Two colour cameras and a thermal lens share a small gimbal head, and their pictures must line up. One internal piece is to position them. Datum, as seen from the front: x right and y up from the head's turning centre, z ahead from the plane of the colour cameras' shoulders.

- Colour cameras at (8.2, 7) and (8.2, -2): barrels 6.5 mm across and 5 long, bodies 8.5 mm wide behind z 0. The upper body's underside is at y 2.75, the lower body's top at y 1.5. They come in from behind.
- The barrels' tips must enter the head's front wall, whose inner face is at z 4.
- Thermal lens at (-2.8, 1.3): 13 mm across. It is lowered in last, from above.
- Head inside: floor at y -11.3, lid at y 12.6, side walls at x 13.5 and -13.5. Its upright front corners are cut off at 45 degrees, which leaves x 12.85 at z 3 near the floor. So are the edges between floor and side walls, from x 12.5 on the floor. A screw boss stands in the left front corner at x -11.8, z 2, and is 4.3 mm across at its foot.
- All is bonded; the cameras weigh 17 g together. 1,000 a year.

Both colour cameras should take their place from one piece, so I mould a 3 mm plate in glass-filled nylon with the two bores one above the other. Two pins of the same mould core form them, which fixes their spacing.

The bores are 6.56 mm for 6.5 mm barrels, with a 0.3 mm lead-in at the rear. The shoulders lie on the plate's back, so both cameras look the same way. The barrels stand 2 mm out of the front and reach into the head's wall, and the plate itself stays 1 mm behind it.

A round barrel can still turn. A rail 1.15 mm thick therefore reaches 2 mm back into the 1.25 mm gap between the two bodies, and keeps both pictures level to 1.3 degrees: 0.05 mm of play at the rail and 0.03 mm in the bore, over half the rail's 7 mm width. The rest must be trued on the live pictures before the glue sets.

The thermal lens gets an open saddle, R6.6, under it and on its right side, so it can be lowered in after the plate is in place. The plate stands on the head's floor. Its right lower corner is cut off, to clear the head's slanted lower edge. Its right front edge has a 0.3 mm chamfer, and so clears the head's cut-off front corner by 0.28 mm. A sharp edge would clear it by only 0.07 mm, which is less than two mouldings may vary.

The part in build123d (millimetres):

```python
"""Camera carrier. Z looks ahead and Y up; HEAD_Z and the cameras' z are heights, laid along Y here.
The colour cameras' barrels fill its bores, their shoulders lie on z = 0, and the rail between them keeps their pictures level to about a degree.
The thermal lens drops into the saddle beside them."""

import math
from collections import namedtuple
from build123d import *

SUB = Mode.SUBTRACT
UP = (0, 0, 1)
SEAT_PLAY = 0.2
Drilled = namedtuple("Drilled", "at along d depth tap thread sink ream", defaults=(0, 0, 0, False))


def tan(degrees):
    return math.tan(math.radians(degrees))


def polar(radius, degrees):
    return radius * math.cos(math.radians(degrees)), radius * math.sin(math.radians(degrees))


HEAD_Z = (-12.5, 12.6, 14)
HEAD_WALL = 1.2
CARRIER_T = 3
Camera = namedtuple("Camera", "x z barrel body length")
THERMAL, WIDE, TELE = CAMERAS = [Camera(-2.8, 1.3, 13, 21, 21), Camera(8.2, 7, 6.5, 8.5, 11), Camera(8.2, -2, 6.5, 8.5, 11)]
TELE_H, TELE_DROP = 12.5, 9  # the tele is folded: its body hangs down to the sensor, so far under its axis
CARRIER_X, CARRIER_TOP, CARRIER_LEAD_IN = (-9.3, 12.8), 11.6, 0.3


def outline(points, plane=Plane.XY):
    """A closed polygon on a plane."""
    return plane * Face(Wire.make_polygon([(x, y, 0) for x, y in points]))


def turned(profile):
    """A body of revolution about Z from (radius, z) corners."""
    return Solid.revolve(outline(profile, Plane.XZ), 360, Axis.Z)


def pad(at, start, end, width, length, draft=0, plane=Plane.XY):
    """A rectangular rib or pocket, which narrows by the draft toward its end."""
    ends = [(start, 0), (end, abs(end - start) * tan(draft))]
    rims = [[(at[0] + i * (width / 2 - less), at[1] + j * (length / 2 - less)) for i, j in ((-1, -1), (1, -1), (1, 1), (-1, 1))] for _, less in ends]
    return Solid.make_loft([outline(rim, plane.offset(z)).outer_wire() for rim, (z, _) in zip(rims, ends)], ruled=True)


def drill(holes):
    """Takes drilled, tapped and countersunk holes out of the part being built."""
    for h in holes:
        r = h.d / 2
        mouth = [(h.sink / 2, 0), (r, h.sink / 2 - r)] if h.sink else [(h.tap / 2, 0), (h.tap / 2, h.thread), (r, h.thread)] if h.tap else [(r, 0)]
        add(Plane(h.at, z_dir=h.along) * turned([(0, 0), *mouth, (r, h.depth), (0, h.depth + 0.6 * r)]), mode=SUB)


floor, (left, right), saddle = HEAD_Z[0] + HEAD_WALL, CARRIER_X, (THERMAL.barrel + SEAT_PLAY) / 2
flank, horn = THERMAL.x + saddle, THERMAL.z + polar(saddle, 225)[1]
rail_low, rail_high = TELE.z - TELE_DROP + TELE_H, WIDE.z - WIDE.body / 2
with BuildPart() as carrier:
    with BuildSketch():
        Polygon((left, floor), (right - 1.5, floor), (right, floor + 1.5), (right, CARRIER_TOP), (flank + 1, CARRIER_TOP), (flank, CARRIER_TOP - 1.5),
                (flank, THERMAL.z), (THERMAL.x, horn), (left, horn), align=None)
        with Locations(THERMAL[:2]):
            Circle(saddle, mode=SUB)
    extrude(amount=CARRIER_T, dir=UP, taper=0.6)
    chamfer(carrier.faces().sort_by(Axis.Z)[-1].edges().sort_by(Axis.X)[-1], 0.3)  # the right front edge clears the head's cut-off corner
    add(pad((WIDE.x, (rail_low + rail_high) / 2), 0, -2, WIDE.body - 1.5, rail_high - rail_low - 0.1))
    for camera in (WIDE, TELE):
        bore = camera.barrel + 0.06
        drill([Drilled((camera.x, camera.z, 0), UP, bore, CARRIER_T, sink=bore + 2 * CARRIER_LEAD_IN)])

result = carrier.part
```
